A carriage is steered by rollers that run on the edge of a flat rail. This part holds one of the outer rollers.

Datum: the rail's outer top edge; the carriage's wall stands directly above it.
- Roller: 35 mm across and 18 wide, on a 16 mm stud 32 long. The first 15 mm is a plain shank, the rest an M16 x 1.5 thread. The roller starts 1 mm below the face that the stud seats on. Its axis is upright, 17.6 mm outside the rail's edge. It must cover the edge of the 15 mm thick rail.
- Wall: 8 mm steel, with two M8 threads 86 mm apart, 26 mm above the datum. A 3 mm shim lies between wall and part.
- Force: 5 kN outward on the roller in hard braking.
- Room: 50 mm out from the wall.
- The roller must be replaceable without loosening the wall's other parts.
- 72 a year.

The shape is a plain block, 110 x 35 x 44 mm, so I saw it from bright S355 flat bar, 35 mm thick. Such bar is not stocked 44 mm wide, so I take the next width up and mill the underside to size, and then only drill, ream and tap it. Its bright faces are flat enough to bolt against the shim.

With its middle level with the M8 threads, its underside is 4 mm above the rail, and the roller below it covers the rail's full edge. The stud's hole is 14.6 mm from the mounting face, which with the shim gives the 17.6 mm asked. It is reamed at 16 mm for the shank and threaded above that. The bore goes right through.

The 5 kN acts about 32 mm below the screws and tries to lever the block off the wall. Turning about its top edge, that is 5 x 54 / 22 = 12 kN on the two M8 screws, of which the nearer takes about 9. The roller stands 18 mm off the middle, which clears both screw holes.

The model, in CadQuery:

```python
"""Outer guide block. Bolted over its shim to the carriage's wall; its side roller runs on the rail's outer edge.

Y points out from the wall and Z up. y = 0 is the face on the shim, 3 mm outside the rail's edge; z = 0 is level with the M8 threads, 26 mm above the rail's top.
"""

import cadquery as cq

CLEAR = {4: 4.5, 5: 5.5, 6: 6.6, 8: 9, 10: 11, 12: 14, 16: 18, 24: 26}
BEAM_Y = 240
RAIL_W = 140
RAIL_IN = BEAM_Y - RAIL_W / 2
SIDE_OUT = 310
GUIDE_L = 110
GUIDE_H = 44
GUIDE_BOLTS = (-43, 43)
SHIM_T = 3
FOLLOWER_D = 35
FOLLOWER_STUD = 32
GUIDE_PLAY = 0.1  # between the roller and the rail's edge; the rail is a bright bar of h11
OUTER_GUIDE_Y, OUTER_GUIDE_W = SIDE_OUT + SHIM_T, 35
OUTER_FOLLOWER_Y = RAIL_IN + RAIL_W + FOLLOWER_D / 2 + GUIDE_PLAY - OUTER_GUIDE_Y
FOLLOWER_X = (-18, 32)  # the first is this roller's place along the block; the second is not used here


def facing(point, normal):
    """The plane through a point of a face, looking out of the metal."""
    return cq.Workplane(cq.Plane(origin=point, xDir=(1, 0, 0), normal=normal))


result = (
    cq.Workplane("XY")
    .box(GUIDE_L, OUTER_GUIDE_W, GUIDE_H, centered=(True, False, True))
    .copyWorkplane(facing((0, 0, 0), (0, -1, 0)))
    .pushPoints([(x, 0) for x in GUIDE_BOLTS])
    .hole(CLEAR[8])
    .copyWorkplane(facing((FOLLOWER_X[0], OUTER_FOLLOWER_Y, -GUIDE_H / 2), (0, 0, -1)))
    .cboreHole(14.5, 16, FOLLOWER_STUD + 4)
)
```
